Top cover of a hospital robot's lid. Datum: the middle of the rim it is bonded to, 520 x 580 mm with 55 mm corners; the doors are at -y.
- Touchscreen, 250 x 170 mm, flush: middle at y = -178, 48 mm up, sloping 16° towards the doors. Two 16 mm buttons and a microphone sit beside it on the slope.
- Emergency stop at x = -228, y = 110 mm: M16 neck, 30 mm head rising 27 mm. It must not be the highest point.
- Rear wall: a 48 x 40 mm camera window, middle 40 mm up; two 50 mm loudspeakers at x = ±134, 28 mm up.
- Height: 100 mm at most.
- Wiped daily with disinfectant.
- 200 a year.

At 200 a year an injection mould this large doesn't pay. I vacuum form the cover from ABS with a 3 mm wall, rout the openings and paint it. Its walls lean in by 3° to leave the form, and the rounded edges wipe clean.

The screen sets the height. Its 16° slope, carried up to a ridge just behind the screen, reaches 73 mm, and the crown stays at that height to the rear. There the wall is tall enough for the camera window, whose top edge is 60 mm up.

The stop button would stick out above such a roof. So the cover drops to a shoulder 41 mm high on each side, and the button's head ends at 68 mm, 5 mm below the crown. The crown's sides run out at about x = ±207 mm, which leaves flat ground for the 30 mm head.

The screen's opening leaves 0.5 mm all round. Each loudspeaker sounds through 37 holes of 3 mm.

The model, in FreeCAD:

```python
"""Lid cover."""

import math
import FreeCAD as App
import Part
from FreeCAD import Vector


def sin(degrees):
    return math.sin(math.radians(degrees))


def cos(degrees):
    return math.cos(math.radians(degrees))


def tan(degrees):
    return math.tan(math.radians(degrees))


WIDTH, LENGTH, CORNER = 500, 560, 45
WALL = 3
REAR = (0, 1)
COVER_DRAFT = 3
FLARE_H = 28
FLARE_ANGLE = 20
OVERHANG = FLARE_H * tan(FLARE_ANGLE)
SHOULDER_H, CROWN_H, CROWN_HALF, CROWN_FOOT = 41, 73, 158, 200
RIDGE_Y, SLOPE = -90, 16
LID_EDGE, RIDGE_R, CROWN_R = 8, 14, 20
SCREEN_Y = -178
SCREEN = (250, 170)
SCREEN_R = 5
SCREEN_GAP = 0.5
PUSH_BUTTONS, PUSH_BUTTON_D = [(-208, -58), (-178, -58)], 16  # on the slope, about the screen's middle
MICROPHONE, MICROPHONE_HOLE = (0, -96), 5
CAMERA_WINDOW = (48, 40, 10)
CAMERA_H = 40
SPEAKER_X, SPEAKER_H, GRILLE_HOLE, GRILLE_PITCH, GRILLE_RINGS = 134, 28, 3, 6, 3
STOP_XY_ON_LID, STOP_HOLE = (-228, 110), 16.2  # on the left shoulder, lower than the crown
X, Z = Vector(1, 0, 0), Vector(0, 0, 1)


def pos(x, y, z=0):
    return App.Placement(Vector(x, y, z), App.Rotation())


def facing(origin, normal, across):
    """A place whose z axis points along the normal."""
    return App.Placement(origin, App.Rotation(across, normal.cross(across), normal, "ZXY"))


def on_wall(way, grow, draft, along, height):
    """A place on the outside of a cover's wall, which stands grow outside the body's plan at height 0 and leans in by draft."""
    out, across = Vector(way[0], way[1], 0), Vector(-way[1], way[0], 0)
    half = (WIDTH if way[0] else LENGTH) / 2 + grow
    return facing(out * (half - height * tan(draft)) + across * along + Z * height, out * cos(draft) + Z * sin(draft), across)


def on_cover(way, along, height):
    return on_wall(way, OVERHANG, COVER_DRAFT, along, height)


SCREEN_PLACE = App.Placement(Vector(0, SCREEN_Y, CROWN_H - (RIDGE_Y - SCREEN_Y) * tan(SLOPE)), App.Rotation(X, SLOPE))
CAMERA_PLACE, STOP_PLACE = on_cover(REAR, 0, CAMERA_H), pos(*STOP_XY_ON_LID, SHOULDER_H)
SPEAKERS = [on_cover(REAR, s * SPEAKER_X, SPEAKER_H) for s in (1, -1)]
GRILLE = [(0, 0)] + [(ring * GRILLE_PITCH * cos(60 * k / ring), ring * GRILLE_PITCH * sin(60 * k / ring)) for ring in range(1, GRILLE_RINGS + 1) for k in range(6 * ring)]
COVER_HOLES = [
    *[(speaker * pos(x, y), GRILLE_HOLE) for speaker in SPEAKERS for x, y in GRILLE],
    *[(SCREEN_PLACE * pos(x, y), PUSH_BUTTON_D + 0.5) for x, y in PUSH_BUTTONS],
    (SCREEN_PLACE * pos(*MICROPHONE), MICROPHONE_HOLE),
    (STOP_PLACE, STOP_HOLE),
]


def plan(grow, z=0):
    """The body's outline, grown all round, at a height."""
    x, y = WIDTH / 2 - CORNER, LENGTH / 2 - CORNER
    centres = [(x, y), (-x, y), (-x, -y), (x, -y)]
    arcs = [Part.makeCircle(CORNER + grow, Vector(cx, cy, z), Z, 90 * k, 90 * k + 90) for k, (cx, cy) in enumerate(centres)]
    edges = []
    for k, arc in enumerate(arcs):
        following = arcs[(k + 1) % 4]
        edges += [arc, Part.makeLine(arc.Vertexes[-1].Point, following.Vertexes[0].Point)]
    return Part.Wire(edges)


def edges_at(shape, x, z):
    """The shape's lengthwise edges at x and -x, at a height."""
    return [e for e in shape.Edges if any(e.CenterOfMass.distanceToPoint(Vector(s * x, 0, z)) < 0.01 for s in (1, -1))]


def cover_form(wall=0):
    """The lid above its widest line: a crown between two shoulders, cut off by the screen's slope."""
    past = 1 if wall else 0
    shift = wall * tan(math.degrees(math.atan2(CROWN_H - SHOULDER_H, CROWN_FOOT - CROWN_HALF)) / 2)
    top, foot = (CROWN_HALF - shift, CROWN_H - wall), (CROWN_FOOT - shift, SHOULDER_H - wall)
    right = [top, foot, (WIDTH, SHOULDER_H - wall), (WIDTH, -CROWN_H)]
    section = [Vector(x, -LENGTH * 0.6, z) for x, z in right + [(-x, z) for x, z in reversed(right)]]
    solid = Part.Face(Part.makePolygon(section + section[:1])).extrude(Vector(0, LENGTH * 1.2, 0))
    solid = solid.makeFillet(CROWN_R - wall, edges_at(solid, *top))
    solid = solid.makeFillet(CROWN_R + wall, edges_at(solid, *foot))

    above = Part.makeBox(4 * WIDTH, 4 * LENGTH, 1000, Vector(-2 * WIDTH, -2 * LENGTH, -wall))
    solid = solid.cut(above.transformed(SCREEN_PLACE.toMatrix()))
    to_slope = SCREEN_PLACE.inverse()
    ridge = [e for e in solid.Edges if abs(to_slope.multVec(e.CenterOfMass).z + wall) < 0.01 and e.CenterOfMass.z > SHOULDER_H - wall - 0.01]
    solid = solid.makeFillet(RIDGE_R - wall, ridge)

    grow, height = OVERHANG - wall / cos(COVER_DRAFT) + past * tan(COVER_DRAFT), CROWN_H + 10
    walls = Part.makeLoft([plan(grow, -past), plan(grow - height * tan(COVER_DRAFT), height - past)], True, True)
    solid = solid.common(walls)

    roof_edges = []
    for face in solid.Faces:
        u0, u1, v0, v1 = face.ParameterRange
        if face.normalAt((u0 + u1) / 2, (v0 + v1) / 2).z > 0.5:
            roof_edges += face.Edges
    rim = [edge for edge in roof_edges if sum(edge.isSame(other) for other in roof_edges) == 1]
    return solid.makeFillet(LID_EDGE - wall, rim)


def window(place, width, length, radius):
    """A rounded rectangular cutter through the wall at a place."""
    depth = WALL + 1
    block = Part.makeBox(width, length, 2 * depth, Vector(-width / 2, -length / 2, -depth))
    block = block.makeFillet(radius, [e for e in block.Edges if e.BoundBox.ZLength > depth])
    return block.transformed(place.toMatrix())


def hole(place, d):
    """A round cutter through the wall at a place."""
    return Part.makeCylinder(d / 2, WALL + 2, Vector(0, 0, -WALL - 1)).transformed(place.toMatrix())


cover = cover_form().cut(cover_form(WALL))
cover = cover.cut(window(SCREEN_PLACE, SCREEN[0] + 2 * SCREEN_GAP, SCREEN[1] + 2 * SCREEN_GAP, SCREEN_R + SCREEN_GAP))
cover = cover.cut(window(CAMERA_PLACE, *CAMERA_WINDOW))
cover = cover.cut([hole(place, d) for place, d in COVER_HOLES])

result = cover
Part.show(result)
```
